- Stops a spinning rod from sliding endways in a toy aircraft's body.
- Rod: hard stainless tube, 3.4 mm outside, 0.2 mm wall, ground; it turns at 600 rpm.
- Datum: the plastic thrust face round the rod, whose hole is 3.65 mm. The collar runs 0.15 mm inboard of it.
- Free space: 5.5 mm across, and 5 mm inboard from the face.
- Worst load: a side knock of about 80 N along the rod.
- The rod carries 3.7 V, so nothing may bridge to other metal.
- It goes on from the rod's end before assembly and is never removed.
- Dry indoor use. 200,000 a year.

An 80 N knock must not shift the collar, and there is no room for a screw. A press fit does it: the bore is 3.38 mm, 0.02 mm tight on the rod.

With the thin tube giving way a little, the contact pressure is about 70 MPa. Over 1.65 mm of length and with friction of 0.15, the collar holds about 185 N. The hoop stress in it is about 190 MPa, which 6061-T6 carries. A plastic collar as tight would grip far less.

The outside is 5 mm, which leaves at most 7 mm² bearing on the thrust face. It is 1.8 mm long. All of it is turned from bar in one chucking. The outer edges have 0.15 mm chamfers so that they don't scrape the plastic, and one end of the bore has the same chamfer to lead it onto the rod.

CAD program (build123d, mm):

```python
"""Thrust collar. Its inboard end lies at z = 0 and z runs along the rod; the thrust face is at z = 1.95, beyond the end with the chamfered bore."""

from build123d import *

ROD_D = 3.4
COLLAR_D = 5
COLLAR_L = 1.8
COLLAR_EDGE = 0.15
COLLAR_GRIP = 0.02


def outline(points, inset=0.0):
    """A polygon, drawn in by inset; a point's third number rounds that corner."""
    with BuildSketch() as sketch:
        with BuildLine():
            Polyline(*[p[:2] for p in points], close=True)
        make_face()
        if inset:
            offset(amount=-inset, kind=Kind.INTERSECTION)
        for x, y, *radius in points:
            if radius and radius[0] > inset:
                fillet(sketch.vertices().sort_by_distance((x, y, 0))[0], radius[0] - inset)
    face = sketch.face()
    return face if face.normal_at().Z > 0 else -face


def oblong(x0, x1, y0, y1, radius=0.0):
    return outline([(x0, y0, radius), (x1, y0, radius), (x1, y1, radius), (x0, y1, radius)])


# pressed on the rod, just inboard of the thrust face
inner, outer = (ROD_D - COLLAR_GRIP) / 2, COLLAR_D / 2
with BuildPart() as part:
    with BuildSketch(Plane.XZ):
        add(oblong(inner, outer, 0, COLLAR_L))
    revolve()
    chamfer(part.edges().filter_by(GeomType.CIRCLE).filter_by(lambda edge: edge.radius > inner + 0.1 or edge.center().Z > 0.1), COLLAR_EDGE)

result = part.part
```
